The electronics in a robot's left hand need a cover over the back of the hand.

The palm half ends in a flat plane; heights count from there. Zero is the wrist's centre, y runs across with the thumb at −y, and the fingers point to −z. The palm is 50 mm wide at z −22, 72 at −42, 86 at −72, 88 at −100 and 86 at −113, where it ends. It has three blind holes of 2.3 mm, 9 mm deep, at (y, z) = (±20, −100) and (0, −30).

A board 1.6 mm thick lies on the plane, up to y ±36 between z −80 and −66, then tapering to ±25 between z −60 and −37, with parts 5 mm high, and lower ones near its ends. Plugs 16 mm wide and 7 mm high leave sideways at z −48, on both edges. The thumb's root needs 1 mm above the plane at y below −28, from z −64 to −36.

Expect knocks, but no load. Thirty a year.

At thirty a year a rounded shell like this is printed in PA12 powder and painted black; nothing here would repay a mould.

The shell carries on the palm's outline and rises 12 mm over the plane at its highest, with a 2 mm wall. That leaves about 10 mm inside over the middle of the board, and less toward the edges, where its parts are low.

Three pillars of 9.5 mm stand over the palm's holes, clear of the board. Each takes a 2.9 mm tapping screw, sunk in a 6.5 mm counterbore with 3 mm of nylon under the head. A 9.5 mm screw then bites 6.5 mm into the palm.

Openings 17.5 mm wide and 8.2 mm high in both edges let the plugs out sideways, so the cover lifts off without unplugging anything. At the thumb the edge is cut back by 1.5 mm. A shallow styling groove crosses the edge on the thumb's side.

The model, in build123d:

```python
"""Hand back left. x points out of the back of the hand; the palm's flat plane lies at x = 7."""

import math
from bisect import bisect
from functools import cache
from itertools import accumulate
from build123d import *

CLEAR = {2: 2.4, 2.5: 2.9, 3: 3.4, 4: 4.5, 5: 5.5, 6: 6.6, 8: 9}
COUNTERBORE = {3: 6.5, 4: 7.6, 5: 9.5, 6: 11}
X = Vector(1, 0, 0)
Z = Vector(0, 0, 1)
CUT, KEEP = Mode.SUBTRACT, Mode.INTERSECT
FAR = 600


def polar(d, angle):
    return d / 2 * math.cos(math.radians(angle)), d / 2 * math.sin(math.radians(angle))


def across(axis, w):
    return Plane.YZ.offset(w) if axis.X else Plane.XZ.offset(-w) if axis.Y else Plane.XY.offset(w)


def joined(arcs):
    """A face from arcs (start, middle, end) and sharp corners, with lines between them."""
    edges = []
    for arc, following in zip(arcs, arcs[1:] + arcs[:1]):
        if len(arc) == 3:
            edges.append(Edge.make_three_point_arc(*arc))
        if (following[0] - arc[-1]).length > 1e-6:
            edges.append(Edge.make_line(arc[-1], following[0]))
    return Face(Wire(edges))


def outline(points):
    """A polygon through (u, v), or (u, v, radius) for a rounded corner."""
    arcs = []
    for before, here, after in zip(points[-1:] + points[:-1], points, points[1:] + points[:1]):
        p, r = Vector(here[:2]), sum(here[2:])
        a, b = (Vector(before[:2]) - p).normalized(), (Vector(after[:2]) - p).normalized()
        half = math.acos(max(a.dot(b), -1)) / 2
        leg = r / math.tan(half)
        arcs.append([p + a * leg, p + (a + b).normalized() * (r / math.sin(half) - r), p + b * leg] if r else [p])
    return joined(arcs)


def rect(u0, u1, v0, v1, r=0):
    return outline([(u0, v0, r), (u1, v0, r), (u1, v1, r), (u0, v1, r)])


def pad(width, height, at=(0, 0), r=0):
    return rect(at[0] - width / 2, at[0] + width / 2, at[1] - height / 2, at[1] + height / 2, r)


def disc(d, at=(0, 0)):
    return Face(Wire.make_circle(d / 2, Plane((*at[:2], 0))))


def slab(axis, sketch, start, end, mode=Mode.ADD):
    """Extrudes one sketch or several along an axis, from start to end."""
    faces = [across(axis, start) * face for face in (sketch if isinstance(sketch, list) else [sketch])]
    return extrude(faces, abs(end - start), dir=axis * math.copysign(1, end - start), mode=mode)


def drill(axis, d, spots, start=-FAR, end=FAR):
    slab(axis, [disc(d, at) for at in spots], start, end, CUT)


def counterbore(axis, thread, spots, seat, top):
    drill(axis, CLEAR[thread], spots, seat, seat + math.copysign(20, seat - top))
    drill(axis, COUNTERBORE[thread], spots, seat, top)


def lofted(axis, sections, ruled=False):
    """A solid through (place, sketch) along an axis."""
    return Solid.make_loft([(across(axis, w) * face).outer_wire() for w, face in sections], ruled)


def oval(u0, u1, v0, v1, fullness):
    """A superellipse in a box: fullness 2 is an ellipse, 6 nearly square."""
    shape = lambda c: math.copysign(abs(c) ** (2 / fullness), c) / 2
    fine = [Vector((u0 + u1) / 2 + (u1 - u0) * shape(round(c, 9)), (v0 + v1) / 2 + (v1 - v0) * shape(round(s, 9)))
            for c, s in (polar(2, 90 + k) for k in range(361))]
    run = [0, *accumulate((b - a).length for a, b in zip(fine, fine[1:]))]
    spots = [(bisect(run, s) - 1, s) for s in (run[-1] * k / 24 for k in range(24))]
    points = [fine[i] + (fine[i + 1] - fine[i]) * ((s - run[i]) / (run[i + 1] - run[i])) for i, s in spots]
    return Face(Wire([Edge.make_spline(points, periodic=True, parameters=list(range(25)))]))


def evened(rows, count=18):
    """Rows at even steps, on curves that pass through the given ones and never overshoot them."""
    steps = [math.hypot(b[0] - a[0], max(abs(v - u) for u, v in zip(a[1:], b[1:]))) for a, b in zip(rows, rows[1:])]
    rates = [[(v - u) / h for u, v in zip(a, b)] for a, b, h in zip(rows, rows[1:], steps)]
    mean = lambda p, q: 2 * p * q / (p + q) if p * q > 0 else 0
    slopes = [rates[0], *(list(map(mean, a, b)) for a, b in zip(rates, rates[1:])), rates[-1]]
    starts, out = [0, *accumulate(steps[:-1])], []
    for s in (sum(steps) * i / (count - 1) for i in range(count)):
        k = bisect(starts, s) - 1
        t, h = (s - starts[k]) / steps[k], steps[k]
        out.append([(1 - t) ** 2 * ((1 + 2 * t) * a + t * h * p) + t * t * ((3 - 2 * t) * b + (t - 1) * h * q)
                    for a, b, p, q in zip(rows[k], rows[k + 1], slopes[k], slopes[k + 1])])
    return out


def sculpted(axis, rows, wall=0):
    """A smooth solid through rows of (place, u0, u1, v0, v1, fullness, lean); with a wall, the room inside it.

    lean is the share of the wall that lies along the axis: 0 on upright sides, 1 under a top, -1 over a bottom.
    """
    inner = []
    for w, u0, u1, v0, v1, fullness, lean in evened(rows):
        side = wall * math.sqrt(max(1 - lean * lean, 0.1))
        inner.append((w - wall * lean, oval(u0 + side, u1 - side, v0 + side, v1 - side, fullness)))
    return lofted(axis, inner)


PALM_TOP = -22
THUMB_ROOT = (-38, -46)
HAND_BOARD_X, HAND_SCREWS = 7, [(-20, -100), (20, -100), (0, -30)]
PALM = [(-113, -11, 14, -43, 43, 5, 0), (-100, -14, 17, -44, 44, 4.5, 0), (-72, -18, 19, -43, 43, 4, 0),
        (-42, -19, 19, -36, 36, 3.4, 0), (PALM_TOP, -16, 16, -25, 25, 3, 0)]
HAND_LINE = (-28, -85)


def thumb_gap():
    y, z = THUMB_ROOT
    slab(X, rect(-FAR, y + 11, z - 19, z + 11), -FAR, 8.5, CUT)


@cache
@cache
def hand_line():
    """The groove that crosses the hand's edge under the thumb."""
    return styling_line(sculpted(Z, PALM, LINE_DEPTH), X, rect(-FAR, HAND_LINE[0], HAND_LINE[1], HAND_LINE[1] + LINE))


@cache
def make_hand_back():
    skin = sculpted(Z, PALM)
    with BuildPart() as room:
        add(sculpted(Z, PALM, 2))
        slab(Z, pad(FAR, FAR), PALM[0][0] + 2, PALM_TOP - 2, KEEP)
        drill(X, 9.5, HAND_SCREWS)
    with BuildPart() as back:
        add(skin)
        add([room.part, hand_line()], mode=CUT)
        slab(X, pad(FAR, FAR), -FAR, HAND_BOARD_X, CUT)
        thumb_gap()
        slab(X, pad(FAR, 17.5, (0, HAND_SOCKET[1])), 0, HAND_BOARD_X + 8.2, CUT)
        counterbore(X, 3, HAND_SCREWS, HAND_BOARD_X + 3, FAR)
    return back.part


HAND_SOCKET = (19.5, -48)
LINE, LINE_DEPTH = 1.5, 0.8  # styling grooves


def styling_line(floor, axis, band):
    """What a groove takes from a cover: all of a band that lies outside the groove's floor."""
    with BuildPart() as groove:
        slab(axis, band, -FAR, FAR)
        add(floor, mode=CUT)
    return groove.part


result = make_hand_back()
```
